Six of these in series make one phase of an alternator, and must give about 16 V rms at 1,000 rpm, where a peak flux of 0.17 mWb alternates at 200 Hz. The phase carries 23 A rms, and the maker allows 7.2 A/mm² in oil splash. Each sits on an insulated tooth 6.0 mm wide and 27.6 mm high with 1.2 mm corners, between a rim at R48.1 and a cheek at R72.1 from the crank axis. The next tooth stands 20° away and carries an equal winding. Wires of other phases must pass under it at the rim, on the rotor side, through a space 4.8 mm long and 3 mm deep. At 18 to a machine, 1.8 million are needed a year.

The voltage sets the turns: 4.44 × 200 × 6 × 18 × 0.00017 = 16.3 V, so each tooth gets 18. Two 1.45 mm enamelled copper wires in hand carry 23 / (2 × 1.65) = 7.0 A/mm², and bend round the tooth more easily than one thick wire.

That makes 36 wires in a 24 mm window. An outer layer of 15 at 1.6 mm pitch would fill it and close over the passage for the other phases. But the passage is open at both sides, and would cut through the three outer wires next to the rim where they come round from the flanks. So all 36 lie beyond the passage, as three layers of 12 in the remaining 19.2 mm, and the root stays free all round. Layers that sink into each other lie half a pitch apart and need 12.5 × 1.6 = 20 mm. On the flanks and at the far end they have it, as the middle layer can stand 0.8 mm nearer the rim, which the model leaves out. At the rotor end that would narrow the passage, so there they lie square on each other, 3 × 1.55 = 4.65 mm high over the enamel.

The build is drawn as 4.65 mm at the rotor end and 4.2 mm elsewhere. On the flanks and at the far end this needs the layers to sink into each other; a trial winding must settle it, and the rotor end too. Over a passage 3 mm deep, a build of 4.2 mm would be 0.35 mm short of a wire, one more reason to keep the wires out of there. The coil is then 14.4 mm wide, and 4.2 mm remains to its neighbour at R52.9, where they are closest. The needle winder lays it in place, and varnish locks the turns. Toward the rim the layers have no wall to lie against, so the winder needs a blade there while it lays them, which the trial must prove as well. Three layers laid one after another would start at the rim and end at the cheek. For both ends to lie at the rim, the winder must lay the first layer outward and the other two together on the way back, and the trial must prove that too.

Two things are asked of the designer of the phase wiring. The wires that cross over the coil at the rotor end are drawn 5.2 mm off the core, but the coil stands 0.8 + 4.65 = 5.45 mm off it, so they must rise by 0.3 mm. The coil's own ends are drawn in the root, and must meet it at R53.7 instead, 4 to 5 mm further out.

The model, in CadQuery:

```python
"""Coil."""

from math import radians, tan
import cadquery as cq

RING_R = 47.2
STACK = 26
TOOTH_W, EDGE_R = 4.2, 0.4
LINER = 0.8
DRAFT = 0.5
SWELL = STACK / 2 * tan(radians(DRAFT))
CORNER_R, COVE_R = EDGE_R + LINER, 0.45
TURN_PITCH = 1.6
LAYER_TURNS = 12  # wires in each of three layers
BUILD, END_BUILD = 4.2, 4.65  # layers sunk into each other; at the rotor end, square on each other
CHANNEL_L = 3 * TURN_PITCH  # free at the rim for two nested pairs of other phases' wires, and for a pair to turn out between the teeth
CREST, VARNISH_R = 0.3, 0.5
EYE_W = TOOTH_W + 2 * (LINER + SWELL)
COIL_FROM = RING_R + LINER + SWELL + CHANNEL_L
COIL_TO = COIL_FROM + LAYER_TURNS * TURN_PITCH


def make_coil():
    foot = EDGE_R + BUILD - END_BUILD  # lower, as the rotor end stands higher off the tooth
    eye = (
        cq.Workplane("YZ", origin=(COIL_FROM, 0, 0))
        .moveTo(EYE_W / 2, foot)
        .vLineTo(STACK - EDGE_R)
        .tangentArcPoint((-CORNER_R, CORNER_R))
        .hLineTo(CORNER_R - EYE_W / 2)
        .tangentArcPoint((-CORNER_R, -CORNER_R))
        .vLineTo(foot)
        .tangentArcPoint((CORNER_R, -CORNER_R))
        .hLineTo(EYE_W / 2 - CORNER_R)
        .tangentArcPoint((CORNER_R, CORNER_R))
        .close()
    )

    length, valley = COIL_TO - COIL_FROM, BUILD - CREST
    layers = (
        cq.Sketch()
        .segment((0, valley), (0, 0))
        .segment((0, 0), (length, 0))
        .segment((length, 0), (length, valley))
    )
    for k in range(LAYER_TURNS):
        layers = layers.arc(
            (k * TURN_PITCH, valley), ((k + 0.5) * TURN_PITCH, BUILD), ((k + 1) * TURN_PITCH, valley)
        )
    valleys = cq.selectors.BoxSelector(
        (TURN_PITCH / 2, valley - CREST, -1), (length - TURN_PITCH / 2, valley + CREST, 1)
    )
    layers = layers.assemble().vertices(valleys).fillet(VARNISH_R).reset()
    layers = layers.vertices("<Y").fillet(COVE_R).reset()

    turns = cq.Workplane(origin=(COIL_FROM, EYE_W / 2, foot)).placeSketch(layers).sweep(eye)

    # The rotor end's extra build, down to the liner
    base = cq.Workplane(origin=(COIL_FROM + length / 2, 0, -LINER - TURN_PITCH)).box(
        length - TURN_PITCH, TOOTH_W - 2 * EDGE_R, TURN_PITCH, centered=(True, True, False)
    )
    return turns.union(base)


result = make_coil()
```
